Blower air in a robot vacuum cleaner has to get from a duct to the right-hand grille, quietly and without blowing inside the body. Design the box that takes it there. Datum: floor under the centre, x forward, y left, z up.

A flat plate closes the box at z 48. Air comes down through a slot in it, x −48 to −42, y −85 to −146, which widens to x −30 at its inner end. The grille lies in a wall of inner radius 167, x −104 to −33, z 29 to 49. Two foam layers, radius 159.5 to 167.6 and z 24 to 48, stand before it and must not be blown or pushed inward.

Keep clear of the bin bay (walls at x −50.2 and, behind that, y −121.3, with a rounded corner of radius 13.8 between them), the wheel arch (x −40 for y −100 to −124), the wheel well (x −26), a 10.4 post at (−62, −129), the brush frame (its end is at y −81.5) and the floor, up to z 21.2. The pressure stays below 2.2 kPa. 60,000 a year.

The free space is an odd channel between bay and wheel arch that opens into a wider pocket behind the grille. A moulded ABS tub can follow it exactly, and ABS welds well to a plate of the same plastic, which gives an airtight lid without screws.

A narrow leg, 9.2 mm wide outside, runs between the two walls. Beyond the arch it widens into a plenum whose mouth is about 75 mm long and 24 high, so the air slows down before the foam. The outline steps round the post.

Walls are 1.6 mm, ample for 2.2 kPa. The floor's underside is at z 22.4, above the chassis. The foam stands on the floor at z 24 and fills the mouth. Four ribs behind it, ending at radius 159.5, keep it from moving inward. The mouth's edge leans 3 degrees so that the mould's core can close it without a slide.

This edge stops about 1 mm short of the grille's wall at the top and 2 mm at the floor. Only the foam bridges that gap, and bare open foam would let some air blow into the body there. The foam's designer is therefore asked to cover the top, underside and both ends of the two layers together with adhesive film, 0.05 mm thick and over their full depth, so that the air can leave only toward the grille. Until the foam has this film, some air still blows into the body, which the brief forbids. The film adds 0.1 mm to the foam's height and length; the soft foam gives way by that much, so the box needs no extra room for it.

The model, in build123d:

```python
"""Exhaust box."""

import math
from build123d import *

def polar(r, angle, about=(0, 0)):
    return about[0] + r * math.cos(math.radians(angle)), about[1] + r * math.sin(math.radians(angle))


DRAFT = 0.6
SHUT_OFF = 3  # lean of hidden windows and notches, in which the halves of a mould shut on each other
PLATE_Z = 48
DUCT_WALL = 1.6
BOX_PLAN = [(-28, -89), (-28, -83), (-49.6, -83), (-49.6, -113), (-55.3, -123), (-55.3, -135.8), (-67, -135.8), (-84, -122.8), (-92.5, -122.8), polar(200, -127), (-28, -200), (-28, -125.5), (-40.4, -125.5), (-40.4, -97)]
BOX_R = 166.3
FOAM_R = (159.5, 167.6)
FOAM_LAYER = 12
FOAM_Z = PLATE_Z - 2 * FOAM_LAYER


def cut(*solids):
    add(list(solids), mode=Mode.SUBTRACT)


def drafted(sketch, z0, z1, angle=DRAFT):
    solid = Solid.extrude(Pos(0, 0, z0) * sketch.faces()[0], (0, 0, z1 - z0))
    if not angle:
        return solid
    return solid.draft([f for f in solid.faces() if abs(f.normal_at().Z) < 0.5], Plane((0, 0, z0), z_dir=(0, 0, z1 - z0)), angle)


def plan(points, grow=0):
    """A sketch through points (x, y) or (x, y, corner radius), offset outward by grow."""
    with BuildSketch() as sketch:
        Polygon(*[p[:2] for p in points], align=None)
        for x, y, radius in (p for p in points if len(p) == 3 and p[2]):
            fillet(sketch.vertices().sort_by_distance((x, y, 0))[0], radius)
        if grow:
            offset(amount=grow, kind=Kind.INTERSECTION)
    return sketch.sketch


def prism(points, z0, z1, angle=DRAFT, grow=0):
    return drafted(plan(points, grow), z0, z1, angle)


def block(x0, x1, y0, y1, z0, z1, r=0, angle=DRAFT):
    return prism([(x0, y0, r), (x1, y0, r), (x1, y1, r), (x0, y1, r)], z0, z1, angle)


def post(at, d, z0, z1, angle=DRAFT):
    base, high = Plane((*at, z0), x_dir=(1, 0, 0), z_dir=(0, 0, z1 - z0)), abs(z1 - z0)
    return Solid.make_cone(d / 2, d / 2 - high * math.tan(math.radians(angle)), high, base) if angle else Solid.make_cylinder(d / 2, high, base)


def creases(solid, rim, hollow):
    """Its hollow or its proud sharp edges, without those at the level of its rim."""
    found = ShapeList()
    for edge in solid.edges():
        middle = edge @ 0.5
        normals = [face.normal_at(middle) for face in solid.faces() if edge in face.edges()]
        step = normals[0] - normals[-1]
        if abs(middle.Z - rim) > 0.01 and step.length > 0.1 and solid.is_inside(middle + step * 0.05) == hollow:
            found.append(edge)
    return found


def blended(shape, rim, proud, hollow=0):
    """Rounds the hollow edges of a block or room, then the proud ones; its rim stays sharp."""
    solid = shape.solid()
    if hollow:
        solid = solid.fillet(hollow, creases(solid, rim, True))
    return solid.fillet(proud, creases(solid, rim, False)) if proud else solid


O = (0, 0)


def box_plan(grow=0, r=BOX_R):
    """The exhaust box: a deep leg between bay and wheel arch, and a plenum behind the right grille."""
    with BuildSketch() as sketch:
        add(plan(BOX_PLAN, grow))
        Circle(r, mode=Mode.INTERSECT)
    return sketch.sketch


def box_room():
    return blended(drafted(box_plan(-DUCT_WALL, BOX_R + 3), PLATE_Z, FOAM_Z), PLATE_Z, DUCT_WALL / 2, 1.5 * DUCT_WALL)


def box_reach():
    """The cone on which the plenum's mouth lies. Film round the foam has to close the gap from there to the grille's wall."""
    return post(O, 2 * BOX_R, PLATE_Z, FOAM_Z - DUCT_WALL, SHUT_OFF)


with BuildPart() as exhaust:
    add(blended(drafted(box_plan(0, BOX_R + 8), PLATE_Z, FOAM_Z - DUCT_WALL), PLATE_Z, 1.5 * DUCT_WALL, DUCT_WALL / 2))
    add(box_reach(), mode=Mode.INTERSECT)
    cut(box_room())
    add([Rot(0, 0, a) * block(FOAM_R[0] - 3, FOAM_R[0], -0.8, 0.8, FOAM_Z, PLATE_Z - 3) for a in (-103, -110, -117, -124)])  # they back the foam

result = exhaust.part
```
